- Half of a clamp that joins a cross brace to a landing leg on a spraying drone.
- Datum: where both tubes' axes cross; x along the brace, y up, z out of the parting plane, mm.
- Leg: 28 mm tube, its upper end leaning 6° toward the brace.
- Brace: 22 mm tube with a 1.5 mm wall. It ends 17 mm from the leg's axis, and has a 4.6 mm hole facing this half at x 45. The brace carries a radar and mustn't turn.
- The facing half has pilot holes for 4.2 mm thread-forming screws at (28.2, 20.5) and (23.8, -20.5).
- A hard landing pulls the brace with about 0.3 kN.
- Outdoors, 0 to 40 °C, wet with crop chemicals.
- 1,600 a year.

Neither tube should be weakened by a weld or a through bolt, so this half grips both in crossed half-round troughs. It can all be formed by a mould that opens straight, and 1,600 a year pay for one. Glass-filled nylon is stiff enough to hold its grip and doesn't corrode.

The troughs have 3.2 mm walls, joined by a 4 mm web that carries the screws. The web stops 0.3 mm short of the parting plane, so the screws pull the troughs onto the tubes before the halves can meet. Both screws stand in the corners between leg and brace, and so press on both.

A pip, 4 mm at its root, stands 1.8 mm into the brace's trough at x 45. It reaches through the tube's 1.5 mm wall and stops the brace from turning, which friction alone might not. The outline leans with the leg, and its sides have 1° of draft.

The model, in build123d:

```python
"""Tee clamp A."""

import functools
import math
from build123d import *

X = Vector(1, 0, 0)
Z = Vector(0, 0, 1)
SIDES = (1, -1)
CLEAR = {3: 3.4, 4: 4.5, 5: 5.5, 6: 6.6, 8: 8.4}
LEAD_IN = 0.5
DRAFT = 1
LEG_D = 28
LEG_SPLAY = 6
BRACE_D = 22
TEE_WALL = 3.2
TEE_WEB = 4
TEE_GAP = 0.3
TEE_PLAN = [(-19, 29), (31, 29), (60, 16)]
TEE_SCREW = (26, 20.5)
TEE_PIP = (4, 2)
TEE_PIP_X = 45


def sin(degrees):
    return math.sin(math.radians(degrees))


def cos(degrees):
    return math.cos(math.radians(degrees))


def tan(degrees):
    return math.tan(math.radians(degrees))


def elbow(a, b, c, radius):
    """Start, middle and end of the arc that rounds the corner b."""
    u, v = (b - a).normalized(), (c - b).normalized()
    half = u.get_angle(v) / 2
    return b - u * radius * tan(half), b + (v - u).normalized() * radius * (1 / cos(half) - 1), b + v * radius * tan(half)


def rounded_line(points, radii, closed=False):
    """Straights through the points, with an arc at each one that has a radius."""
    turns = [elbow(points[k - 1], p, points[(k + 1) % len(points)], r) if r else (p,) for k, (p, r) in enumerate(zip(points, radii))]
    edges = []
    for turn, following in zip(turns, turns[1:] + turns[:1] * closed):
        edges += [Edge.make_three_point_arc(*turn)] if len(turn) > 1 else []
        edges += [Edge.make_line(turn[-1], following[0])] if (turn[-1] - following[0]).length > 1e-6 else []
    return Wire(edges)


def outline(corners):
    """A face from corners (x, y) or (x, y, radius)."""
    corners = [(*c, 0) for c in corners]
    if sum(a[0] * b[1] - a[1] * b[0] for a, b in zip(corners, corners[1:] + corners[:1])) < 0:
        corners.reverse()
    return Face(rounded_line([Vector(*c[:2]) for c in corners], [c[2] for c in corners], True))


def slab(corners, z0, z1, taper=0, mode=Mode.ADD):
    """Adds or cuts an outline between two heights."""
    extrude(outline(corners).moved(Location((0, 0, z0))), z1 - z0, dir=Z, taper=taper, mode=mode)


def block(xs, ys, zs, radius=0, mode=Mode.ADD):
    slab([(xs[0], ys[0], radius), (xs[1], ys[0], radius), (xs[1], ys[1], radius), (xs[0], ys[1], radius)], *zs, mode=mode)


def post(at, along, d, length, d_end=None, mode=Mode.ADD):
    """Adds or cuts a cylinder, or a cone if the far end differs."""
    plane = Plane(Vector(at), z_dir=Vector(along))
    add(Solid.make_cone(d / 2, d_end / 2, length, plane) if d_end else Solid.make_cylinder(d / 2, length, plane), mode=mode)


def tee_spot(x, y):
    """A point of the tee clamp, leaned with the leg."""
    return x + y * tan(LEG_SPLAY), y


TEE_SCREWS = [tee_spot(TEE_SCREW[0], side * TEE_SCREW[1]) for side in SIDES]


@functools.cache
def tee_half():
    """Half a tee clamp: the brace lies along X, the leg leans off Y."""
    leg = Vector(sin(LEG_SPLAY), cos(LEG_SPLAY))
    corners = [(*tee_spot(x, y), 2) for x, y in TEE_PLAN + [(x, -y) for x, y in TEE_PLAN[::-1]]]
    with BuildPart(mode=Mode.PRIVATE) as part:
        block((-40, 80), (-40, 40), (-20, TEE_GAP + TEE_WEB))
        for start, along, d in ((leg * -38, leg, LEG_D), (X * 2, X, BRACE_D)):
            add(Solid.make_cylinder(d / 2 + TEE_WALL, 76, Plane(start, x_dir=-Z, z_dir=along)))
        slab(corners, TEE_GAP, 20, taper=DRAFT, mode=Mode.INTERSECT)
        for start, along, d in ((leg * -50, leg, LEG_D), (X * 2, X, BRACE_D)):
            add(Solid.make_cylinder(d / 2, 100, Plane(start, x_dir=-Z, z_dir=along)), mode=Mode.SUBTRACT)
        post((TEE_PIP_X, 0, BRACE_D / 2 + 0.2), -Z, *TEE_PIP, TEE_PIP[0] - 2 * LEAD_IN)
    return part.part


@functools.cache
def make_tee_clamp_a():
    with BuildPart() as part:
        add(tee_half())
        for spot in TEE_SCREWS:
            post((*spot, 0), Z, CLEAR[4] + 0.2, 6, CLEAR[4], mode=Mode.SUBTRACT)
    return part.part


result = make_tee_clamp_a()
```
